Design the output shaft of a hand-turned vacuum feedthrough. Positions run from the flange face, positive toward the air side.

- Output: hub 8 H7 with a set screw. The shaft is 8 f6 to -70, with a flat 25 long and 6.8 across.
- Front bearing 8 x 22 x 7, at 7.5 to 14.5. It takes 33 N of thrust toward the chamber.
- Two rear bearings 12 x 21 x 5, at 37.5 to 47.5, fixed along the shaft.
- Crank: two bearings 6 x 13 x 3.5, at 89 to 96, on an axis 3.5 off centre, inner rings 8 across. They sit in a 13 bore that starts at 88 and is closed at 99.3. The shaft enters them blind.
- Between 51 and 87 a bellows of 16 bore surrounds the shaft. It bends in an S from the shaft's axis to the crank's.
- Load: 0.98 N m, so 280 N at the crank.
- High vacuum, 150 °C bake; 400 a year.

The crank overhangs the rear bearings by 50 mm, so bending settles the material. The front bearing reacts with 444 N. At the retaining groove, 26 mm away, that gives 11.5 N m: 77 MPa on 11.5 diameter, and about 250 MPa at the notch. 304 would yield, so I use 17-4PH bar in condition H1025.

The arm is 14 across, which gives the rear bearings a shoulder. They go on from the output end over an 11.95 barrel and are held by a 12 x 1 circlip. The barrel's end is the front bearing's thrust shoulder.

A straight 14 mm arm would hit the bent bellows by 2.5 mm at its far end. The arm is therefore tapered about the crank's axis, down to 12 across.

The pin is 5.99, so the bearings slide on, and it has a tapered nose to enter them blind. A 7.4 boss touches only their inner rings. The pin lies within the arm's outline, so it can be turned from the same bar in offset jaws. The output end is ground.

CAD program (OpenSCAD, mm):

```openscad
// Shaft. Its origin lies in the plane of the flange's face.

$fn = 96;
eps = 0.01;

CHAMFER = 0.5;
PRESS = 0.005;  // interference of a pressed bearing ring
SLIDE = 0.01;  // play of one that is slid on
THROW = 3.5;  // offset of crank pin
FRONT_BORE = 8;  // 608
FRONT_WIDTH = 7;
REAR_BORE = 12;  // 6801
REAR_WIDTH = 5;
CRANK_BORE = 6;  // 618/6
CRANK_WIDTH = 3.5;
CLIP_GROOVE = 11.5;  // DIN 471, 12 x 1
CLIP_SLOT = 1.1;
FLANGE_T = 12.7;
STEP_DEPTH = 3;
NECK_FREE = 24;
COLLAR_L = 9;
FRONT_SEAT = 4.5;  // from STEP_DEPTH to the front bearing
BEARING_GAP = 23;
BELLOWS_L = 36;
LIP_H = 5.3;
SHAFT_D = 7.98;  // 8 f6
SHAFT_OUT = 70;
TIP_CHAMFER = 1;
FLAT_L = 25;
FLAT_ACROSS = 6.8;
BARREL_D = 11.95;  // the rear bearings pass over it
// the arm tapers toward the pin, to clear the bent bellows
ARM_D = 14;
TAPER_L = 22;
ARM_END_D = 12;
// crank pin
BOSS_D = 7.4;
BOSS_L = 1;
PIN_L = 9.5;
PIN_NOSE_D = 4;
PIN_NOSE_L = 2;
CAP_SEAT = 9;
FRONT_AT = STEP_DEPTH + FRONT_SEAT;
REAR_AT = FRONT_AT + FRONT_WIDTH + BEARING_GAP;
REAR_END = REAR_AT + 2 * REAR_WIDTH;
SLEEVE_AT = FLANGE_T + NECK_FREE;
NECK_END = SLEEVE_AT + COLLAR_L + LIP_H;
CAP_AT = NECK_END + BELLOWS_L;
PIN_AT = CAP_AT + CAP_SEAT - 2 * CRANK_WIDTH;
FRONT_JOURNAL = FRONT_BORE + PRESS;
REAR_JOURNAL = REAR_BORE + PRESS;
PIN_D = CRANK_BORE - SLIDE;
// where the arm's taper starts, about the pin's axis
SWING_D = ARM_D + 2 * THROW + CHAMFER;
TAPER_AT = REAR_END + 2;

abut = FRONT_AT + FRONT_WIDTH;
end = PIN_AT + PIN_L;

// Point (radius, z) of a corner (diameter, z).
function point(corner) = [corner[0] / 2, corner[1]];

// Points (radius, z) of a turned outline; a corner's third number is its chamfer.
function outline(corners) =
    let (n = len(corners))
    [for (i = [0 : n - 1])
        let (p = point(corners[i]), size = corners[i][2])
        each len(corners[i]) == 2 ? [p] :
            [for (step = [n - 1, 1])
                let (along = point(corners[(i + step) % n]) - p)
                p + along * size / norm(along)]];

module turned(corners) {
    rotate_extrude()
        polygon(outline(corners));
}

module round_pin_cutter() {
    translate([THROW, 0, 0])
        turned([
            [SWING_D, TAPER_AT], [SWING_D, end + eps], [PIN_NOSE_D, end + eps], [PIN_NOSE_D, end],
            [PIN_D, end - PIN_NOSE_L], [PIN_D, PIN_AT], [BOSS_D, PIN_AT], [BOSS_D, PIN_AT - BOSS_L],
            [ARM_END_D, PIN_AT - BOSS_L], [ARM_D, TAPER_AT + TAPER_L]
        ]);
}

module shaft() {
    difference() {
        turned([
            [0, -SHAFT_OUT], [SHAFT_D, -SHAFT_OUT, TIP_CHAMFER], [SHAFT_D, FRONT_AT - 1], [FRONT_JOURNAL, FRONT_AT],
            [FRONT_JOURNAL, abut], [BARREL_D, abut, CHAMFER],
            [BARREL_D, REAR_AT - CLIP_SLOT], [CLIP_GROOVE, REAR_AT - CLIP_SLOT],
            [CLIP_GROOVE, REAR_AT], [REAR_JOURNAL, REAR_AT],
            [REAR_JOURNAL, REAR_END], [ARM_D, REAR_END], [ARM_D, end], [0, end]
        ]);
        round_pin_cutter();
        translate([FLAT_ACROSS - SHAFT_D / 2, -SHAFT_D / 2, -SHAFT_OUT - eps])
            cube([SHAFT_D, SHAFT_D, FLAT_L + eps]);
    }
}

shaft();
```
